- Locates a server rail on a rack post and carries its weight. The rail is pushed on by hand, partly by feel.
- Datum: the outer face of the rail's end flange, which lies against the post.
- Flange: 1.5 mm thick, with a 4.1 mm hole.
- Post: 2 to 3 mm thick, with a 9.5 mm hole, round or square.
- An M4 transport screw enters from the pin's free end and needs 6 mm of thread.
- Projection past the flange: 12 mm at most.
- Load: 125 N across the pin. Something else holds the rail against the post.
- Dry rooms; 250,000 a year.

Two diameters separate finding the hole from fitting it. The tip is 6.8 mm, so it enters a 9.5 mm hole even 1.3 mm off centre. A cone then leads to 9.2 mm, which leaves 0.3 mm of play. The full diameter lasts 3.9 mm from the flange, more than the thickest post. Two shallow ring grooves are rolled into it. The pin projects 11 mm.

A 4 mm tail passes through the flange and is peened to a 6.4 mm head behind it, while the 9.2 mm shoulder bears on the front. The tail is the weakest section: 125 / 12.6 = 10 MPa.

At a quarter of a million a year this is cold-headed work, in C10C with zinc. The M4 thread runs 6 mm deep over a 3.3 mm drill of 7.5 mm. The drill ends 3.5 mm short of the shoulder, and the thread leaves 1.4 mm of wall in the tip, 0.8 mm at its chamfered end.

The part in CadQuery (millimetres):

```python
"""Pin. A stepped, ringed locating pin, with its shoulder on z = 0."""

import cadquery as cq

BRACKET_T = 1.5
PIN_D, PIN_STEP, PIN_TIP_D, PIN_L, PIN_CHAMFER = 9.2, 4.5, 6.8, 11, 0.6  # for EIA-310 holes of 9.5, round or square
PIN_TAIL_D, PIN_HEAD_D, PIN_HEAD_H, PIN_RINGS, RING_W, RING_D = 4, 6.4, 1.6, (1.5, 2.9), 0.6, 8.7
PIN_THREAD, PIN_THREAD_L, PIN_DRILL_D, PIN_DRILL_L = 4, 6, 3.3, 7.5  # M4 for a transport screw


def revolved(profile):
    points = [(0, profile[0][1]), *profile, (0, profile[-1][1])]
    return cq.Workplane("XZ").polyline(points).close().revolve(360, (0, 0), (0, 1))


PIN = [(PIN_TAIL_D / 2, -BRACKET_T - PIN_HEAD_H), (PIN_HEAD_D / 2, -BRACKET_T - PIN_CHAMFER), (PIN_HEAD_D / 2, -BRACKET_T), (PIN_TAIL_D / 2, -BRACKET_T),
       (PIN_TAIL_D / 2, 0), (PIN_D / 2, 0), (PIN_D / 2, PIN_STEP - PIN_CHAMFER), (PIN_TIP_D / 2, PIN_STEP + PIN_CHAMFER),
       (PIN_TIP_D / 2, PIN_L - PIN_CHAMFER), (PIN_TIP_D / 2 - PIN_CHAMFER, PIN_L)]

pin = revolved(PIN)
for z in PIN_RINGS:
    ring = cq.Workplane("XY", origin=(0, 0, z)).circle(PIN_D).circle(RING_D / 2).extrude(RING_W / 2, both=True)
    pin = pin.cut(ring)
pin = pin.faces(">Z").workplane().cboreHole(PIN_DRILL_D, PIN_THREAD, PIN_THREAD_L, PIN_DRILL_L)

result = pin
```
